- Back and floor of a rainproof terminal box, fixed for good to the steel side wall of an outdoor breaker's cover; 3,000 a year.
- Datum: the wall for depth, the underside of the hood's lips for height, the box's middle for width.
- A round terminal board, Ø100, sits on the wall at -12, height 122. It must come off with the base in place.
- The back carries a shorting block on two M5 studs at -53.5 and 40.5, height 44, and an M6 earth stud at 58, height 100.
- Two M20 cable glands enter from below at ±46, 42 out.
- The removable hood has inner faces at ±74.5 and 69.5 out. Its lips, 1.5 thick, lie under the floor and are held by two M4 screws at ±12, 62 out.
- Roof underside: height 185.
- Water that gets in must drain.

The hood comes off often and the wiring should stay, so everything fixed sits on one angle: a back against the wall and a floor for the cables. It is cut by laser from S235 and bent once.

The thickness is 4 mm because the hood's M4 screws thread straight into the floor. That gives 4 / 0.7 = 5.7 turns; a 1.5 mm sheet would give two. The studs for the block and the earth are welded to the back.

A Ø104 opening leaves 2 mm round the terminal board, which can so be lifted off without touching the base. The gland holes are 20.3.

The angle is 146 wide and its floor reaches 66.5 out. That leaves 1.5 to the hood at each side and 3 in front, and water drains through these gaps. The back ends at height 184, 1 below the roof.

It is tumbled, welded to the cover and powder-coated together with it, so the welds are covered too.

CAD program (OpenSCAD, mm):

```openscad
// Side box base. x runs across, y up, z out from the cover; the hood is pushed up against its floor.

$fn = 192;

eps = 0.01;
UP = [0, 0, 0];
BACK = [-90, 0, 0];
BOTH = [-1, 1];
COVER_W = 400;
SIDE_BOX_X = -271;
SIDE_BOX_Y = [-394, -242];
SIDE_BOX_Z = [173, 361];
SIDE_BOX_T = 1.5;
SIDE_BASE_T = 4;
wide = SIDE_BOX_Y[1] - SIDE_BOX_Y[0];
high = SIDE_BOX_Z[1] - SIDE_BOX_Z[0];
deep = -SIDE_BOX_X - COVER_W / 2;
SIDE_GLANDS = [for (s = BOTH) [s * 46, 42]];  // across, out from the cover
SIDE_SCREWS = [for (s = BOTH) [s * 12, 62]];
BOARD_AT = [-12, 122];
BOARD_D = 100;

function arc(centre, r, from, to) =
    let (steps = $fn / 4)
    [for (i = [0:steps])
        let (a = from + (to - from) * i / steps)
        centre + r * [cos(a), sin(a)]];

module drill(d, depth, way, mouths) {
    for (mouth = mouths)
        translate(mouth) rotate(way) translate([0, 0, -eps])
            cylinder(d = d, h = depth + 2 * eps);
}

// The section of bent sheet, its outer corner at [y, 0]; the inside radius is the thickness.
module bent(y, y_end, z_end, t) {
    centre = [y + 2 * t, 2 * t];
    polygon(concat(
        [[y_end, 0]],
        arc(centre, 2 * t, 270, 180),
        [[y, z_end], [y + t, z_end]],
        arc(centre, t, 180, 270),
        [[y_end, t]]
    ));
}

difference() {
    rotate([90, 0, 90])
        linear_extrude(height = wide - 4 * SIDE_BOX_T, center = true)
            bent(SIDE_BOX_T, high - SIDE_BASE_T, deep - 3 * SIDE_BOX_T, SIDE_BASE_T);
    drill(20.3, 10, BACK, [for (p = SIDE_GLANDS) [p[0], 0, p[1]]]);  // gland hole M20
    drill(4, 10, BACK, [for (p = SIDE_SCREWS) [p[0], 0, p[1]]]);
    drill(BOARD_D + 4, SIDE_BASE_T, UP, [[BOARD_AT[0], BOARD_AT[1], 0]]);
}
```
